A pool robot's electronics sit in a box with one open side, and this part closes it. It must be tight at 2.5 m and come off for repair.

z = 0 is the top of ten bosses round the opening, with z outward; x and y start at the centre. The bosses stand at x ±69 and ±23, y ±49.5, and at x ±85.5, y 0. They are 6.4 mm across with 2.8 mm pilots. The box's flange is 164 x 92 mm with 5.5 mm corners and lies at z -2.3. On it lies a soft silicone gasket, 3 mm wide and 3 mm thick. The opening inside is 156 x 84 mm.

Wiring inside reaches z -6. Outside there is 10 mm free, but only 6 mm at the bosses, fasteners included. 20,000 a year, closed by hand on the bench.

The bosses set the squeeze: the gasket goes from 3 to 2.3 mm however hard the screws are driven. What is left for the lid is to stay flat between them, so it is a ribbed plate in PC-ABS, injection moulded.

The plate is 3 mm thick, with an ear at each boss. One rib runs lengthwise and four run across at the screws' stations, 4 mm high and 1.8 mm thick. The ears stay plain, so a screw head there ends at 5.9 mm.

At 2.5 m the water presses the lid onto its seat. Each cross rib carries a 46 mm strip over the 99 mm between its bosses: 0.0245 x 46 x 99² / 8 = 1,380 N·mm. With 197 mm⁴ and 5.3 mm to the rib's top that gives 37 MPa, about two thirds of what PC-ABS bears, so sag at depth is to be tested.

A lip, 4 mm deep, reaches 1.7 mm into the opening with 0.3 mm of play. It centres the lid and stiffens its edge beside the gasket.

CAD program (CadQuery, mm):

```python
"""Box lid. Its z = 0 lies on the box's bosses."""

import math
import cadquery as cq

DRAFT = 1.0
CLEAR = 3.9
BOSS = 7
BOX_L = 162
BOX_W = 90
BOX_SCREWS = (*((x, y) for x in (-69, -23, 23, 69) for y in (-49.5, 49.5)), (85.5, 0), (-85.5, 0))


def oblong(width, length, radius):
    return cq.Sketch().rect(width, length).vertices().fillet(radius)


def box_ears(depth, grow=0.0):
    """One at each screw of the lid; they narrow outward."""
    r = (BOSS + 0.3 + grow) / 2
    web = (
        cq.Workplane("XY")
        .polyline([(-6.4, -r - 0.6), (0, 0.05 - r), (0, r - 0.05), (-6.4, r + 0.6)])
        .close()
        .extrude(depth, taper=DRAFT)
    )
    ear = cq.Workplane("XY").circle(r).extrude(depth, taper=DRAFT).union(web)
    return [
        ear.rotate((0, 0, 0), (0, 0, 1), math.copysign(90, y) if y else 180 * (x < 0)).translate((x, y, 0))
        for x, y in BOX_SCREWS
    ]


lid = cq.Workplane("XY").placeSketch(oblong(BOX_L + 2, BOX_W + 2, 5.5)).extrude(3)
for ear in box_ears(3, 1):
    lid = lid.union(ear)

rim = (
    cq.Workplane("XY")
    .placeSketch(oblong(BOX_L - 6.6, BOX_W - 6.6, 2.2))
    .extrude(-4, taper=DRAFT)
    .cut(
        cq.Workplane("XY", origin=(0, 0, -4))
        .placeSketch(oblong(BOX_L - 10.2, BOX_W - 10.2, 1))
        .extrude(4, taper=DRAFT)
    )
)

cross_ribs = (
    cq.Workplane("XY", origin=(0, 0, 3))
    .pushPoints([(x, 0) for x, y in BOX_SCREWS if y > 0])
    .rect(1.8, BOX_W - 2)
    .extrude(4, taper=DRAFT)
)
long_rib = cq.Workplane("XY", origin=(0, 0, 3)).rect(BOX_L - 2, 1.8).extrude(4, taper=DRAFT)

screw_holes = cq.Workplane("XY").pushPoints(BOX_SCREWS).circle(CLEAR / 2).extrude(3)

result = lid.union(rim).union(cross_ribs).union(long_rib).cut(screw_holes)
```
